- Protects the end of a quadcopter's arm in crashes and gives the craft a foot to land on.
- Datum: motor axis at the arm's underside, x outward, mm.
- Arm: 5 thick. Outline corners at (0, ±8.4), (3.5, ±11), (9.5, ±10.2), (12, ±7.4), (19, ±5.6), and a point at 27.5 rounded to about 25.4.
- Two M3 motor screws at (5.7, ±5.7) pass through this piece. Metal sleeves 2 long carry their clamping force: body 4.6 across, head 7 across and 0.5 thick at the lower face.
- Two more motor screws at (-5.7, ±5.7) bear directly on the arm.
- A 7 opening on the axis stays clear for a key.
- The craft's belly screws hang 4.15 below the arm's underside and must not touch the ground.
- Loads: a 0.73 kg craft landing on four feet, and knocks of 100 N.
- Grass, grit and sun. 4,000 a year.

The piece must yield and spring back, so it is TPU. At 4,000 a year it is injection moulded.

A 2 mm sole lies under the arm's end, as thick as the sleeves are long, so the screws clamp metal and not soft plastic. Recesses take the sleeves' heads. The sole starts 0.5 mm outside the motor axis, which leaves the inner two screws bearing on the arm itself. Half of the 7 mm opening is cut from its inner edge.

From x = 12.5 outward a bumper wraps the arm's point, 1.5 mm thick and 3 mm high, with 0.1 mm of play. How far it softens a 100 N knock is to be tested.

The foot is a small cone at x = 15.5, 5 mm across at the sole. It reaches 5 mm below the arm and keeps the belly screws 0.85 mm off flat ground. Its taper also releases it from the mould. The mould parts at the sole's underside. Upright walls would drag in it, so above that plane the bumper's walls and the sole's edges lean back by 1°. This takes 0.05 mm off each face of the bumper at its top, which leaves it 1.4 mm thick there, with 0.15 mm of play. The sole's underside stands 0.035 mm outside the arm's edge. Only the sleeves' holes and recesses stay upright, to fit the sleeves: they reach 2 mm deep together, and TPU gives enough to slip off their pins.

CAD program (build123d, mm):

```python
"""Arm guard. A sole under the motor pad, a bumper round its point and a landing foot. Origin on the motor's axis, at the arm's underside."""

from build123d import *

ARM_W = 12
ARM_Z = 5  # height of the arm's underside above the ground
MOTOR_PCD = 16  # standard motor pattern, four M3
PAD_BORE = 7  # clears the shaft screw
PAD_EDGE = [(-16, ARM_W / 2, 9), (-9.5, 10.6, 3), (-3.5, 11, 2.5), (0, 8.4, 1.5), (3.5, 11, 2.5), (9.5, 10.2, 5), (12, 7.4, 2), (19, 5.6, 14)]
PAD_TIP = (27.5, 0, 2.6)
SOLE_T, BUMPER_T, BUMPER_H, BUMPER_FROM, GUARD_PLAY = 2, 1.5, 3, 12.5, 0.1
FOOT_X, FOOT_D = 15.5, 5
SOLE_FROM = 0.5  # the sole lies under the outer two screws only
LIMITER_D, LIMITER_HEAD, LIMITER_HEAD_T = 4.6, 7, 0.5  # these two screws clamp the motor through metal sleeves as long as the sole is thick
DRAFT = 0.0175  # 1 degree: the mould parts at the sole's underside, and the walls above it lean back
ON_FLOOR = (Align.CENTER, Align.CENTER, Align.MIN)


def rounded(corners):
    """A face through corners (x, y, radius)."""
    with BuildSketch() as shape:
        area = sum(a[0] * b[1] - b[0] * a[1] for a, b in zip(corners, corners[1:] + corners[:1]))
        Polygon(*[c[:2] for c in (corners if area > 0 else corners[::-1])], align=None)
        for x, y, r in corners:
            if r:
                fillet(shape.vertices().sort_by_distance((x, y, 0))[0], r)
    return shape.sketch


def pad_corners():
    return [*[(x, -y, r) for x, y, r in PAD_EDGE], PAD_TIP, *PAD_EDGE[::-1]]


def outline(out, start, z):
    """The pad's outline at the height z, moved outward and cut off at x = start."""
    with BuildSketch() as shape:
        if out:
            offset(pad, out)
        else:
            add(pad)
        split(bisect_by=Plane.YZ.offset(start))
    return Plane.XY.offset(z) * shape.sketch


pad = rounded([(-22, -ARM_W / 2, 0), *pad_corners(), (-22, ARM_W / 2, 0)])
below, above = SOLE_T * DRAFT, BUMPER_H * DRAFT  # what the draft adds at the sole's underside, and takes off at the bumper's top
with BuildPart() as guard:
    loft([outline(BUMPER_T + GUARD_PLAY + below, BUMPER_FROM - below, -SOLE_T), outline(BUMPER_T + GUARD_PLAY - above, BUMPER_FROM + above, BUMPER_H)])
    loft([outline(GUARD_PLAY, SOLE_FROM, 0), outline(GUARD_PLAY + above, SOLE_FROM, BUMPER_H)], mode=Mode.SUBTRACT)  # the arm's seat
    loft([outline(below, SOLE_FROM - below, -SOLE_T), outline(0, SOLE_FROM, 0)])  # the sole
    with Locations((FOOT_X, 0, -ARM_Z)):
        Cone(FOOT_D / 2 - 0.8, FOOT_D / 2, ARM_Z - SOLE_T, align=ON_FLOOR)
    with Locations((0, 0, -SOLE_T)):
        Cone(PAD_BORE / 2, PAD_BORE / 2 + below, SOLE_T, align=ON_FLOOR, mode=Mode.SUBTRACT)
    with Locations(Plane.XY.offset(-SOLE_T)), PolarLocations(MOTOR_PCD / 2, 2, -45, 180):
        Hole(LIMITER_D / 2)
        Cylinder(LIMITER_HEAD / 2 + GUARD_PLAY, LIMITER_HEAD_T, align=ON_FLOOR, mode=Mode.SUBTRACT)

result = guard.part
```
